On the nose of a children's robot, a servo turns an ultrasonic ranger from side to side. The holder joins the two and is the robot's face, so make it friendly.

Datum: the servo's axis at the top of its spline, in mm. The spline has 20 teeth, 4.8 over tips and 4.3 at the roots, and is 3 high. A 2 x 4 mm tapping screw enters it from above. The deck lies 8.3 below the datum.

The ranger's board is 45 x 20, upright, its front face 10.5 ahead of the axis and its centre 17.7 up. M1.5 screws sit at 41 x 17. Two cans, 16 across and 12 long, point forward at ±13. A crystal of 10.4 x 4.2, standing 3.4 high, sits 6.8 below centre, and a row of four soldered pins, 2.54 apart, sits 7.8 above it.

The servo can stall at 0.15 N m. Running into a wall puts about 24 N on the cans. 10,000 a year.

The face is a flat plate against the front of the ranger's board, with the cans as its eyes. Two ears and a rounded chin make it a cat, 52 mm wide. ABS moulding gives that outline and the fine spline in one piece.

The plate is 2.5 mm thick. It has 16.3 mm holes for the cans, a slot for the crystal, a slot for the pins and four screw holes. Below the chin it narrows to a neck about 27 mm wide. The wall's 24 N acts 16.7 mm above it: 24 x 16.7 / 28 mm³ = 14 MPa, against 40 for ABS.

A foot 3.2 mm thick runs back from the neck to the servo's axis and tapers toward its end. Under it, a round socket of 7.6 mm takes the spline with 0.1 mm of play over 2.7 mm. The screw's head bears on a 1.2 mm web above. Socket and screw seat lie across the mould's opening, so two slides form them.

CAD program (CadQuery, mm):

```python
"""Holder. The origin is the middle of the ranger board's front face, 10.5 ahead of the servo's datum and 17.7 above it; Y points up and Z forward.
DECK_Z (the deck's underside) and EYE_Z are heights above the floor."""

from math import cos, radians, sin, tan
import cadquery as cq

DRAFT = 0.6  # degrees, on the foot's top and underside
DECK_Z = 43.5
SERVO_UP = 6.8
SERVO_EAR_T = 2.5
SERVO_COLLAR_H = 4
SPLINE_D, SPLINE_ROOT_D, SPLINE_TEETH, SPLINE_H, SPLINE_PLAY = 4.8, 4.3, 20, 3, 0.1
SERVO_Z = DECK_Z - SERVO_EAR_T
SPLINE_TOP = SERVO_UP + SERVO_COLLAR_H + SPLINE_H
EYE_Z, FACE_SETBACK, FACE_T = 72.5, 10.5, 2.5
FACE_HALF, BROW_Y, BROW_X, CHIN_Y, NECK_X, FOOT_X, FOOT_Y, FOOT_T = 26, 16.8, 11.5, -16, 12, 15, -19, 3.2
NECK_R = 0.9
EAR_CURVE = [(17, 18.2), (22.5, 19.5), (25.3, 18.5), (25.9, 14.5), (24.8, 9.5)]
EYE_X = 13
EYE_D = 16.3
RANGER_PINS_Y = 7.8
CRYSTAL_Y = -6.8
RANGER_HOLES = [(x, y) for x in (-20.5, 20.5) for y in (-8.5, 8.5)]
SOCKET_D, SOCKET_DEPTH, SOCKET_WEB = 7.6, 2.7, 1.2
SOCKET_TOP = SERVO_Z + SPLINE_TOP - EYE_Z


def polar(r, angle):
    return r * cos(radians(angle)), r * sin(radians(angle))


def spline_outline(play):
    """The 20-tooth, 4.8 mm output spline of a micro servo."""
    return [polar(((SPLINE_ROOT_D if k % 2 else SPLINE_D) + play) / 2, 180 * k / SPLINE_TEETH) for k in range(2 * SPLINE_TEETH)]


def foot_section(half, thin):
    low, high = FOOT_Y + thin, FOOT_Y + FOOT_T - thin
    top = half - (high - low) / tan(radians(55))
    return [(-half, low), (half, low), (top, high), (-top, high)]


pan = cq.Plane(origin=(0, SOCKET_TOP, -FACE_SETBACK), xDir=(1, 0, 0), normal=(0, 1, 0))
foot_l = FACE_SETBACK + SOCKET_D / 2 + 1
lean = foot_l * tan(radians(DRAFT))

half_face = (
    cq.Workplane("XY")
    .moveTo(0, BROW_Y)
    .lineTo(BROW_X, BROW_Y)
    .spline(EAR_CURVE, includeCurrent=True)
    .spline([(FACE_HALF, 2), (25.2, -5.5), (20.5, -12.7), (NECK_X, CHIN_Y)], includeCurrent=True)
    .lineTo(FOOT_X, FOOT_Y + 0.6)
    .lineTo(FOOT_X, FOOT_Y)
    .lineTo(0, FOOT_Y)
    .close()
    .extrude(FACE_T)
    .edges(cq.selectors.NearestToPointSelector((NECK_X, CHIN_Y, FACE_T / 2)))
    .fillet(NECK_R)
)
face = (
    half_face.mirror("YZ", union=True)
    .pushPoints([(-EYE_X, 0), (EYE_X, 0)])
    .circle(EYE_D / 2)
    .cutBlind(FACE_T)
    .pushPoints(RANGER_HOLES)
    .circle(0.85)
    .cutBlind(FACE_T)
    .pushPoints([(0, RANGER_PINS_Y)])
    .rect(10.2, 3.2)
    .cutBlind(FACE_T)
    .pushPoints([(0, CRYSTAL_Y)])
    .slot2D(11, 4.8)
    .cutBlind(FACE_T)
)

foot = (
    cq.Workplane("XY")
    .polyline(foot_section(FOOT_X - 1.2, 0))
    .close()
    .workplane(offset=-foot_l)
    .polyline(foot_section(SOCKET_D, lean))
    .close()
    .loft()
)

socket = cq.Workplane(pan).circle(SOCKET_D / 2).extrude(-SOCKET_DEPTH)
spline = cq.Workplane(pan).polyline(spline_outline(SPLINE_PLAY)).close().extrude(-SOCKET_DEPTH)
screw_hole = cq.Workplane(pan).circle(1.1).extrude(SOCKET_WEB + 1)
screw_head = cq.Workplane(pan).workplane(offset=SOCKET_WEB).circle(2.2).extrude(1)

result = face.union(foot).union(socket).cut(spline).cut(screw_hole).cut(screw_head)
```
